- Closes the end of a robot's beam and covers a status light, which must shine out at the sides and below.
- Datum: centre of the beam's end plate, which is 250 mm wide and 180 high; y is up, z points away from the beam.
- Fixing: four M5 threads in the end plate, at x ±110, y +68 and −55.
- Light guide: lies on the end plate, 15 mm thick, below y = −25. It reaches x ±140 and y = −102, and is a U round the circuit board, open between x ±98 above y = −70. It has 11 mm holes round the two lower screws, and must be held down by this part.
- Circuit board: 180 x 50 mm, centred at y = −42; its screw heads stand up to z = 10.
- Cable: comes through a grommet at y = +10.
- Load: knocks and cleaning only.
- 400 a year, visible from the whole hall.

A shell with posts, wells and a stepped rim suits injection moulding, and 400 a year can carry a simple tool. I take ABS with a 3 mm wall, and 3 degrees of draft on the sides so that it leaves the mould straight.

The cap is 30 mm deep, so about 17 mm stays free in front of the board's screws for the light to spread. Below y = −24 the rim is cut back by 15 mm, and the light guide fills that gap and shows. The inside is painted white to throw light back into it.

Each screw sits in a well and bears 18 mm from the end plate. Below it a 10.2 mm post runs down to the plate, so tightening loads the post and not the light guide. The lower two posts pass through the guide's 11 mm holes, and the wider wells above press it down. A tab 54 mm wide stands 18 mm above the beam and takes the gate on its hidden rear.

The tab's hollow is open at the rear, so a web under the tab parts it from the cap's, from y = 87 to 90 at the rim and forward to the tab's front wall. Without the web a hole 48 mm wide and 15 mm high is left above the end plate, where light escapes, and dust and cleaning water can reach the circuit board. The web's upper face rises forward by 0.6 degrees and its lower face keeps the 3 degrees of the cap's wall, so that both leave the mould; it thickens from 3 mm at the rim to 4.3 mm at the front.

The model, in CadQuery:

```python
"""End cap."""

import math
import cadquery as cq

CLEARANCE, COUNTERBORE = 5.5, 10  # M5
WALL, DRAFT, LEAST_DRAFT = 3, 3, 0.6  # of the plastic covers: their wall and the taper of their sides

BEAM_W = 250
BEAM_H = 180
CAP_DEPTH, CAP_CORNER, CAP_BOTTOM, CAP_CHIN, CAP_TAB = 30, 14, -86, (60, -102), (54, 18, 24)
CAP_WELL = 15
CAP_POST = 10.2
BAND_T = 15
BAND_OUT = (140, -102)
BAND_TOP = -25
CAP_SCREWS = [(x, y) for x in (-110, 110) for y in (68, -55)]
CAP_GRIP = BAND_T + WALL  # from under the screws' heads to the joint's face


def outline(corners, radius):
    """A polygon with rounded corners."""
    face = cq.Face.makeFromWires(cq.Wire.makePolygon([cq.Vector(x, y, 0) for x, y in corners], close=True))
    return face.fillet2D(radius, face.Vertices()).outerWire()


def drafted(wire, depth, inset=0):
    """A cover's form from its outline at the rim, or with an inset its hollow."""
    sketch = cq.Workplane("XY").newObject([wire]).toPending()
    if inset:
        sketch = sketch.offset2D(-inset)
    return sketch.extrude(depth - inset, taper=DRAFT)


def cap_form(inset=0):
    w, h, (chin_x, chin_y), corner, (tab_w, tab_h, tab_depth) = BEAM_W / 2, BEAM_H / 2, CAP_CHIN, CAP_CORNER, CAP_TAB
    half = [(chin_x, chin_y), (chin_x + 12, CAP_BOTTOM), (w, CAP_BOTTOM), (w, h - corner), (w - corner, h)]
    tab_corners = [(-tab_w / 2, h - tab_h), (tab_w / 2, h - tab_h), (tab_w / 2, h + tab_h), (-tab_w / 2, h + tab_h)]
    tab = (
        drafted(outline(tab_corners, 6), tab_depth, inset)
        .faces(">Z").edges().fillet(1.5 * WALL - inset - 0.2)
    )
    if inset:  # the tab's hollow ends at a web, which parts it from the cap's
        rise = tab_depth * math.tan(math.radians(LEAST_DRAFT))
        below = (
            cq.Workplane("YZ")
            .polyline([(h, 0), (h + rise, tab_depth), (h - tab_h, tab_depth), (h - tab_h, 0)])
            .close()
            .extrude(tab_w, both=True)
        )
        tab = tab.cut(below)
    form = (
        drafted(outline(half + [(-x, y) for x, y in half[::-1]], 7), CAP_DEPTH, inset)
        .faces(">Z").edges().chamfer(1 if inset else 2.5)
        .union(tab)
    )
    if not inset:  # outside, the tab's foot is rounded
        top = form.faces().filter(lambda f: f.normalAt().y > 0.99).sort(lambda f: f.Area())[-1]
        form = (
            top.edges()
            .filter(lambda e: abs(e.Center().x) < tab_w / 2 and 1 < e.Center().z < tab_depth + 0.1)
            .fillet(WALL / 2)
        )
    return form


def cap_cones(d, z0, z1):
    """At each screw of the cap, widening toward its front."""
    cone = cq.Solid.makeCone(d / 2, d / 2 + (z1 - z0) * math.tan(math.radians(LEAST_DRAFT)), z1 - z0)
    return cq.Workplane("XY", origin=(0, 0, z0)).pushPoints(CAP_SCREWS).eachpoint(lambda loc: cone.moved(loc))


# the light band's room
band_low, band_high = BAND_OUT[1] - 10, BAND_TOP + 1
band_room = (
    cq.Workplane("XY")
    .moveTo(0, (band_low + band_high) / 2)
    .rect(2 * BAND_OUT[0], band_high - band_low)
    .extrude(BAND_T, taper=DRAFT)
)

result = (
    cap_form()
    .cut(cap_form(WALL))
    .cut(band_room)
    .union(cap_cones(CAP_WELL, BAND_T, CAP_DEPTH - WALL))  # the lower two hold the band down
    .union(cap_cones(CAP_POST, 0, BAND_T))
    .cut(cap_cones(COUNTERBORE, CAP_GRIP, CAP_DEPTH))
    .cut(cap_cones(CLEARANCE, 0, CAP_GRIP))
)
```
